Close the rear end of a small air cylinder, 3,000 a year. The pressure is 0.6 MPa at most, between -10 and 60 °C.

The seat is an anodised bore of 26 mm. Take the inner face of a standard 26 mm circlip as datum; it keeps the closure from coming out. A 45° shoulder begins 3.2 mm further in and narrows the bore to 25.7 mm. The piston comes as near as 3.8 mm from the datum. A 24 × 1.2 mm O-ring makes the seal.

Repair crews take the closure out and put it back at the bench, often in a hurry, so it should be hard to fit wrongly.

A disc does this, if it has no wrong way round. I make both sides alike, so the crew can't reverse it. It is turned from 6061-T6 bar, drilled and tapped on both faces, and hard anodised.

A plain disc would give the crew nothing to pull by. With the circlip out, the O-ring still holds the disc in its seat, and the piston stops 0.6 mm short of pushing it. So each face has a blind M3 thread, and an M3 screw turned in by hand serves as the puller. Two such holes can't share the centre of so thin a disc. Each lies 3 mm off it, on opposite sides, and the disc is still the same either way round. The holes are flat-bottomed and 2.3 mm deep, threaded to 1.5 mm, which leaves 0.9 mm of metal under them. They are plugged during anodising, so that the coat doesn't tighten the threads.

The disc is 25.9 mm across and 3.2 mm thick. Both rims have a 0.15 mm chamfer that meets the 45° shoulder, which leaves 0.2 mm of end play. Air then holds the disc against the circlip.

The O-ring groove lies in the middle of the rim, 24.1 mm at the root and 1.6 mm wide. The gap to the seat is 0.95 mm, so the 1.2 mm cord is squeezed by a fifth.

Air loads the disc with 0.6 × 531 = 319 N. Bending at the centre is about 1.24 × 0.6 × (13 / 3.2)² = 12 MPa in the full thickness. Even a disc as thin all over as the 0.9 mm under a thread would see only 1.24 × 0.6 × (13 / 0.9)² = 155 MPa, and 6061-T6 yields at about 240 MPa. So thickness is set by the groove and its lands and not by strength.

The model, in build123d:

```python
"""Rear cap."""

from build123d import *

PLAY = 0.05  # round the cap
CAP_SEAT_D = 26
ENTRY_D = 25.7
CAP_STEP = (CAP_SEAT_D - ENTRY_D) / 2  # the bevelled shoulder that stops the cap
CAP_T = 3.2
CAP_GROOVE_D, CAP_GROOVE_W = 24.1, 1.6
PULLER_D, PULLER_DRILL_D, PULLER_SINK_D = 3, 2.5, 3.2  # M3, for a screw to pull the cap out by
PULLER_R = 3  # off centre, so that the two blind holes pass each other
PULLER_THREAD_DEPTH, PULLER_DRILL_DEPTH = 1.5, 2.3  # flat-bottomed

rim, land = CAP_SEAT_D / 2 - PLAY, (CAP_T - CAP_GROOVE_W) / 2
with BuildPart() as cap:
    with BuildSketch(Plane.XZ):
        with BuildLine():
            Polyline(
                (0, 0), (rim - CAP_STEP, 0), (rim, CAP_STEP), (rim, land), (CAP_GROOVE_D / 2, land),
                (CAP_GROOVE_D / 2, CAP_T - land), (rim, CAP_T - land), (rim, CAP_T - CAP_STEP), (rim - CAP_STEP, CAP_T), (0, CAP_T), close=True)
        make_face()
    revolve(axis=Axis.Z)
    # A puller thread in each face, on opposite sides of the centre
    with Locations(Pos(PULLER_R, 0, CAP_T), Pos(-PULLER_R, 0, 0) * Rot(180, 0, 0)):
        Hole(PULLER_DRILL_D / 2, PULLER_DRILL_DEPTH)
        CounterSinkHole(PULLER_D / 2, PULLER_SINK_D / 2, PULLER_THREAD_DEPTH, 90)

result = cap.part
```
